One plate has to hold a compact air cylinder beside the end of a slide. Take the cylinder's axis and its front face as datum. The cylinder, 35.5 mm square, has four M5 threads on a 22 mm square. Its rod carries a tool whose 16 mm neck starts 3 mm in front of the face; from 13 mm on, the tool is wider, and it must clear when retracted. The slide's end is 20 mm wide, centred 42 mm to the left, and spans 8 to 24 mm below the axis. It has M5 threads 37 and 47 mm left, 13 mm down, and 4 mm dowels 36 and 48 mm left, 20 mm down, standing out 8 mm. The cylinder must come back to the same place after removal. It pulls backwards, away from the slide, with 220 N. Yearly need: 20.

The screw heads decide the thickness. A plate of 12 mm leaves 6.5 mm under the four M5 heads and sinks them 5.5 mm, so nothing stands in the retracted tool's way; the tool widens 1 mm in front of the plate. Bending is mild: 220 N × 32 mm at the slide's edge gives under 10 MPa, so 6061 aluminium is enough.

An 18 mm bore lets the 16 mm neck draw back into the plate with 1 mm all round.

The outline is 36 mm high in front of the cylinder. A heel at the lower corner reaches down to 24 mm and covers the slide's end but for one rounded corner, so the plate bears on nearly all of it. The idle upper corner is cut away.

Dowel holes are 4.02 mm, a close slip fit that brings the cylinder back to its place when it is taken off together with the plate. The screw holes are 5.5 mm. In them a cylinder unscrewed from the plate can shift 0.25 mm each way, so its four screws stay tight when the plate comes off, and a new cylinder's rod must be centred in the bore before they are tightened. The plate is milled from a block in two set-ups.

The part in build123d (millimetres):

```python
"""Cylinder plate."""

from types import SimpleNamespace
from build123d import *

CLEARANCE = {3: 3.4, 4: 4.5, 5: 5.5, 6: 6.6, 8: 9.0}  # ISO 273 medium
COUNTERBORE = {5: 9.5, 6: 11.0, 8: 14.0}
DOWEL_SLIP = 4.02
SLIDE_V = -13
SLIDE_W = 20
SLIDE_T = 16
PLATE_SCREW = 5
PLATE_SCREW_PITCH = 10
PLATE_SCREW_Z = -5
PLATE_DOWEL_PITCH, PLATE_DOWEL_Z, PLATE_HEEL_R = 12, -12, 6
PLATE_T, PLATE_H, PLATE_SIDE, PLATE_SLOPE, PLATE_BORE, PLATE_SEAT, PLATE_R = 12, 36, 20, (15, 25), 18, 6.5, 2
CUP_V, CUP_Z = -55, 8
CUP_CYLINDER = SimpleNamespace(bore=20, stroke=25, side=35.5, corner=3, length=62, port=7.5, rod=10, square=22, thread=5, slots=9, male=False, flats=8)
Z = Vector(0, 0, 1)
PLATE_HOLES = [(CUP_V - SLIDE_V + side * PLATE_SCREW_PITCH / 2, PLATE_SCREW_Z - CUP_Z) for side in (-1, 1)]
PLATE_DOWELS = [(CUP_V - SLIDE_V + side * PLATE_DOWEL_PITCH / 2, PLATE_DOWEL_Z - CUP_Z) for side in (-1, 1)]


def mounting_square(cylinder):
    return [(x * cylinder.square / 2, y * cylinder.square / 2) for x, y in ((-1, -1), (1, -1), (1, 1), (-1, 1))]


def cylinder_plate_outline():
    """A heel at its lower corner covers the slide's end."""
    end, top, heel = CUP_V - SLIDE_V - SLIDE_W / 2, PLATE_H / 2, -CUP_Z - SLIDE_T
    root = (end + SLIDE_W + PLATE_R - top - heel, -top)
    with BuildSketch() as outline:
        Polygon((end, heel), (end + SLIDE_W + PLATE_R, heel), root, (PLATE_SIDE, -top), (PLATE_SIDE, top), (end + PLATE_SLOPE[0], top), (end, top - PLATE_SLOPE[1]), align=None)
        inner, *corners = outline.vertices().sort_by_distance(root)
        fillet(corners, PLATE_R)
        fillet(outline.vertices().sort_by_distance(inner)[0], PLATE_HEEL_R)
    return outline.sketch


with BuildPart() as plate:
    extrude(cylinder_plate_outline(), PLATE_T, Z)
    Hole(PLATE_BORE / 2)
    with Locations([(x, y, PLATE_T) for x, y in mounting_square(CUP_CYLINDER)]):
        CounterBoreHole(CLEARANCE[CUP_CYLINDER.thread] / 2, COUNTERBORE[CUP_CYLINDER.thread] / 2, PLATE_T - PLATE_SEAT)
    with Locations(PLATE_HOLES):
        Hole(CLEARANCE[PLATE_SCREW] / 2)
    with Locations(PLATE_DOWELS):
        Hole(DOWEL_SLIP / 2)

result = plate.part
```
